- Skeleton of a cleaning robot's hinged hood, lifted by hand; the whole hood should stay near 13 kg.
- Datum: underside of the hood's top skin over the robot's middle; x left, y back, z up.
- Sides, at x ±224: latches at (y −118 and −78, z −207), with their springs' M4 screws at (−51, −191); push handle at (38, −106) and (81, −99), M6; side covers at (−150, −77), (−135, −117), (−25, −84).
- Front cover at y −320, x ±66, z −73 and −105. Rear cover at y 296, x ±76, z −79.
- Control panel on top, held from below by 4.2 mm tapping screws at (±105, −195), (±180, 0) and (±150, 190).
- Lidar on top at (0, −327). Tank lid hangs on M8 rods at (±115, −150) and (±115, 52).
- Keys and stop button reach down within x ±95, y −160 to −35; the screen's box is 160 × 100 at y 150.
- Two hinge arms and two cross ribs of aluminium plate join it from below.
- Somebody may lean on the handle: 200 N down at y 427.
- 1,000 a year.

All these points lie on a top, two sides and two ends, so one folded sheet can reach them: a flat web under the skin with flanges bent down where something bolts on. The blank is laser-cut, and a change costs no tool.

The handle settles the sheet. With 200 N at its grip, 367 mm behind the middle of its bolts, each side takes 37 N m. Over a 44 mm pitch that is about 830 N a bolt. With 50 N of direct load it is 880 N, or 880 / (6 × 3) = 49 MPa on the hole's edge in 3 mm sheet. 5052-H32 carries that and bends cleanly round a 4 mm inside radius.

The side flanges drop 219 mm at the latches but only 124 mm at their rear ends. Narrow tabs serve the front and rear covers. The web tapers to a tongue under the lidar and has two openings for the controls and the screen. Ribs and arms welded beneath keep it flat.

CAD program (CadQuery, mm):

```python
"""Hood frame. Here z counts from the floor: the brief's datum, the underside of the top skin, lies at z = 1019."""

import math
import cadquery as cq

CLEAR = {4: 4.5, 5: 5.5, 6: 6.6, 8: 9}  # clearance holes, ISO 273

HOOD_WALL = 3
DECK_Z = 1022
FRAME_X, FRAME_T, FRAME_FRONT, FRAME_REAR = 224, 3, -320, 296  # outer faces of the hood's frame
FRAME_TOP = DECK_Z - HOOD_WALL
BAND_SCREWS = [(66, 946), (66, 914)]
CHEEK_SCREWS = [(-150, 942), (-135, 902), (-25, 935)]  # for the side covers
HANDLE_Z = 910
HANDLE_TILT = math.radians(9)
HANDLE_START = 20
REAR_COVER_SCREWS = [(76, 940)]
LIDAR_Y = -327
LIDAR_PORT = 6  # its cable leaves the base so far behind the middle
LIDAR_SCREWS = [(-26, LIDAR_Y), (26, LIDAR_Y), (0, LIDAR_Y + 26)]
PANEL_SCREWS = [(side * x, y) for x, y in ((105, -195), (180, 0), (150, 190)) for side in (-1, 1)]
SCREEN_Y = 150
LID_RODS = [(side * 115, y) for y in (-150, 52) for side in (-1, 1)]
LIDAR_CABLE = (0, LIDAR_Y + LIDAR_PORT)

HANDLE_BOLTS = (18, 62)
LATCH_Y = -98
LATCH_Z = 812
LATCH_TURN = math.radians(9)
LATCH_TAIL = (46, 11, 16)
LATCH_BASE_SCREWS = [(LATCH_Y - 20, LATCH_Z), (LATCH_Y + 20, LATCH_Z)]
SHEET_BEND = 4

FRAME_Z = FRAME_TOP - FRAME_T
HANDLE_SCREWS = [
    (HANDLE_START + y * math.cos(HANDLE_TILT), HANDLE_Z + y * math.sin(HANDLE_TILT)) for y in HANDLE_BOLTS
]
LATCH_SEAT = (
    LATCH_Y + LATCH_TAIL[0] * math.cos(LATCH_TURN) + LATCH_TAIL[1] * math.sin(LATCH_TURN),
    LATCH_Z + LATCH_TAIL[2],
)
CLINCH_HOLE = 6.4  # for a self-clinching nut M5

side_x, front, rear, root = FRAME_X - FRAME_T, FRAME_FRONT + FRAME_T, FRAME_REAR - FRAME_T, FRAME_Z - SHEET_BEND
x, nose, tail = side_x - SHEET_BEND, front + SHEET_BEND, rear - SHEET_BEND


def bend(plane, origin, start, end, axis=1):
    """A square bend down from the sheet's edge, between start and end along that edge."""
    return (
        cq.Workplane(plane, origin=origin)
        .moveTo((start + end) / 2, SHEET_BEND + FRAME_T / 2)
        .rect(end - start, FRAME_T)
        .revolve(90, (0, 0, 0), (axis, 0, 0))
    )


def tab(y, x0, x1, z, screws, d):
    """An upright tab with its rear face at y and its lower end at z."""
    return (
        cq.Workplane("XZ", origin=(0, y, 0))
        .polyline([(x0, z), (x1, z), (x1, root), (x0, root)])
        .close()
        .extrude(FRAME_T)
        .edges("|Y and <Z")
        .fillet(6)
        .pushPoints(screws)
        .circle(d / 2)
        .cutThruAll()
    )


# web
half = [
    (36, LIDAR_Y - 6), (42, nose + 5), (52, nose + 5), (52, nose), (80, nose), (80, nose + 5),
    (x - 5, -160), (x, -160), (x, 100), (x - 5, 100), (205, 165), (160, 235),
    (95, tail - 5), (95, tail), (67, tail), (67, tail - 5),
]
web = (
    cq.Workplane("XY", origin=(0, 0, FRAME_Z))
    .polyline(half + [(-px, py) for px, py in reversed(half)])
    .close()
    .extrude(FRAME_T)
    .edges("|Z and <Y")
    .fillet(5)
    .edges("|Z")
    .edges(cq.selectors.BoxSelector((-43, nose + 4, FRAME_Z), (43, nose + 6, FRAME_TOP)))
    .fillet(2)
    .edges("|Z")
    .edges(cq.selectors.BoxSelector((-206, 164, FRAME_Z), (206, 236, FRAME_TOP)))
    .fillet(40)
)

# openings for the buttons and the screen
for width, depth, y, r in ((190, 125, -97.5, 15), (180, 116, SCREEN_Y, 10)):
    web = web.cut(
        cq.Workplane("XY", origin=(0, y, FRAME_Z + FRAME_T / 2))
        .box(width, depth, 3 * FRAME_T)
        .edges("|Z")
        .fillet(r)
    )

for points, d in ((PANEL_SCREWS + LIDAR_SCREWS, CLEAR[4]), (LID_RODS, CLEAR[8]), ([LIDAR_CABLE], 12)):
    web = web.cut(
        cq.Workplane("XY", origin=(0, 0, FRAME_Z - 1)).pushPoints(points).circle(d / 2).extrude(FRAME_T + 2)
    )

# left cheek
cheek = (
    cq.Workplane("YZ", origin=(side_x, 0, 0))
    .polyline([(-160, root), (-160, 800), (-35, 800), (-20, 860), (100, 895), (100, root)])
    .close()
    .extrude(FRAME_T)
    .edges("|X and <Z")
    .fillet(10)
    .edges(cq.selectors.NearestToPointSelector((side_x + FRAME_T / 2, -20, 860)))
    .fillet(20)
    .edges(cq.selectors.NearestToPointSelector((side_x + FRAME_T / 2, 100, 895)))
    .fillet(10)
)
for points, d in (
    (CHEEK_SCREWS, CLINCH_HOLE),
    (LATCH_BASE_SCREWS, CLEAR[5]),
    (HANDLE_SCREWS, CLEAR[6]),
    ([LATCH_SEAT], CLEAR[4]),
):
    cheek = cheek.cut(
        cq.Workplane("YZ", origin=(side_x - 1, 0, 0)).pushPoints(points).circle(d / 2).extrude(FRAME_T + 2)
    )

# flanges on the left, with their bends
flanges = (
    cheek.union(bend("YZ", (x, 0, root), -160, 100))
    .union(tab(front, 52, 80, 904, BAND_SCREWS, CLEAR[4]))
    .union(bend("XZ", (0, nose, root), 52, 80))
    .union(tab(FRAME_REAR, 67, 95, 928, REAR_COVER_SCREWS, CLINCH_HOLE))
    .union(bend("XZ", (0, tail, root), 67, 95, axis=-1))
)

result = web.union(flanges).union(flanges.mirror("YZ"))
```
